A keyboard tray hangs below a monitor, and this upright connects the two. The tray's top is the datum. Two M5 screws, 34 mm apart, come up 10 mm through the tray, with a 16 mm cable hole midway between them. At 389 mm a small cover closes the top with two more M5 screws at the same spacing. The monitor's mounting plate lies against the front face; its two M4 screws sit at 189 and 369 mm, in line with the right-hand M5 screw. The keyboard's 3 mm lead has to run up inside, and leaves through a grommet in the cover. Somebody may lean anywhere on the tray's front edge, 185 mm ahead of the upright's centre, with 150 N; the edge reaches 300 mm to the left of that centre. It is cleaned daily with disinfectant. The yearly need is 80.

The section is the same from end to end and needs a hidden cable way, which is what an extrusion gives. I use 6063-T6, sawn to 389 mm, drilled, tapped and powder coated.

The profile is 50 × 25 mm. A 22 × 17 mm channel in the middle takes the lead, and a 4.2 mm bore on each side, 34 mm apart, is ready for M5 threads at both ends. Nothing has to be welded on.

Leaning on the tray gives 150 × 0.185 = 28 N m. The section modulus in that direction is about 4,500 mm³, so the stress is near 6 MPa. At the edge's left end the same push also bends the upright sideways, with 150 × 0.3 = 45 N m. The modulus that way is about 9,300 mm³, which adds 5 MPa: 11 MPa in all, against a yield of about 170 MPa. The M4 threads enter the flank beside the channel, where their tips can't reach the cable; 180 mm apart, they share the forward moment as a couple of about 155 N. The sideways one is 150 × 0.317 = 48 N m about their own line, and puts about 265 N across each screw. An M4 carries both easily.

CAD program (build123d, mm):

```python
"""Stand column."""

from math import radians, sin, tan
from types import SimpleNamespace as Sizes
from build123d import *

PITCH = {2: 0.4, 3: 0.5, 4: 0.7, 5: 0.8, 6: 1, 8: 1.25, 10: 1, 12: 1.75, 13: 0.75, 16: 1.5, 18: 1, 22: 1.5}  # M10 and from M13 on, fine threads
SHELL_TOP = 1070
TRIM_THICK = 3
DECK_THICK = 8
DECK = SHELL_TOP + TRIM_THICK + DECK_THICK
TRAY = (440, 204, 25)
TRAY_GAP = 5
MOUNT_TOP = 1500
COLUMN = (50, 25)
COLUMN_PORT = 17
COLUMN_SCREWS = (1300, 1480)
UP, DOWN = Vector(0, 0, 1), Vector(0, 0, -1)


def upward(face):
    return face if face.normal_at().Z > 0 else -face


def rounded(corners):
    """A face through corners (x, y), or (x, y, size): a radius if positive, a chamfer if negative."""
    edges, ends = [], []
    for before, corner, after in zip(corners[-1:] + corners[:-1], corners, corners[1:] + corners[:1]):
        at, size = Vector(*corner[:2]), corner[2] if len(corner) > 2 else 0
        u, v = ((Vector(*other[:2]) - at).normalized() for other in (before, after))
        half = radians(u.get_angle(v)) / 2
        reach = size / tan(half) if size > 0 else -size
        ends.append((at + u * reach, at + (u + v).normalized() * (size / sin(half) - size) if size > 0 else None, at + v * reach))
    for (start, middle, end), following in zip(ends, ends[1:] + ends[:1]):
        if (end - start).length > 1e-6:
            edges.append(Edge.make_line(start, end) if middle is None else Edge.make_three_point_arc(start, middle, end))
        if (following[0] - end).length > 1e-6:
            edges.append(Edge.make_line(end, following[0]))
    return upward(Face(Wire(edges)))


def hole(at, along, d, depth, kind="through", sink=None, cone=None, unreamed=1):
    """kind: through, blind, reamed (blind), tapped (blind) or tapped through. sink: a counterbore (d, depth); cone: a countersink's diameter."""
    core = d - PITCH[d] if "tapped" in kind else d - 0.2 if kind == "reamed" else d
    drilled = depth + 1.6 * PITCH[d] if kind == "tapped" else depth + unreamed if kind == "reamed" else depth
    return Sizes(at=Vector(at), along=Vector(along), d=d, depth=depth, kind=kind, sink=sink, cone=cone, core=core, drilled=drilled)


def drill(holes):
    """Takes the holes out of the part that is being built."""
    tools = []
    for h in holes:
        r, point = h.d / 2, h.core / 2 / tan(radians(59))
        mouth = [(h.sink[0] / 2, 0), (h.sink[0] / 2, h.sink[1]), (r, h.sink[1])] if h.sink else [(h.cone / 2, 0), (r, h.cone / 2 - r)] if h.cone else [(r, 0)]
        foot = [(0, h.depth)] if "through" in h.kind else [(0, h.depth + point)] if h.kind == "blind" else [(h.core / 2, h.depth), (h.core / 2, h.drilled), (0, h.drilled + point)]
        section = Plane.XZ * rounded([(0, 0), *mouth, (r, h.depth), *foot])
        tools.append(Plane(h.at, z_dir=h.along) * Solid.revolve(section, 360, Axis.Z))
    add(tools, mode=Mode.SUBTRACT)


TRAY_Z = DECK + TRAY_GAP
COLUMN_Z = TRAY_Z + TRAY[2]


def column_face():
    with BuildSketch(mode=Mode.PRIVATE) as face:
        RectangleRounded(*COLUMN, 3)
        RectangleRounded(22, COLUMN[1] - 8, 2, mode=Mode.SUBTRACT)
        with GridLocations(2 * COLUMN_PORT, 1, 2, 1):
            Circle((5 - PITCH[5]) / 2, mode=Mode.SUBTRACT)
    return face.face()


def column_holes():
    return ([hole((s * COLUMN_PORT, 0, z), way, 5, 13, "tapped through") for z, way in ((0, UP), (MOUNT_TOP - COLUMN_Z, DOWN)) for s in (-1, 1)]
            + [hole((COLUMN_PORT, -COLUMN[1] / 2, z - COLUMN_Z), (0, 1, 0), 4, 9.2, "tapped") for z in COLUMN_SCREWS])


face = column_face()
thickness = MOUNT_TOP - COLUMN_Z
holes = column_holes()

with BuildPart() as part:
    extrude(face, thickness, dir=UP)
    if holes:
        drill(holes)

result = part.part
```
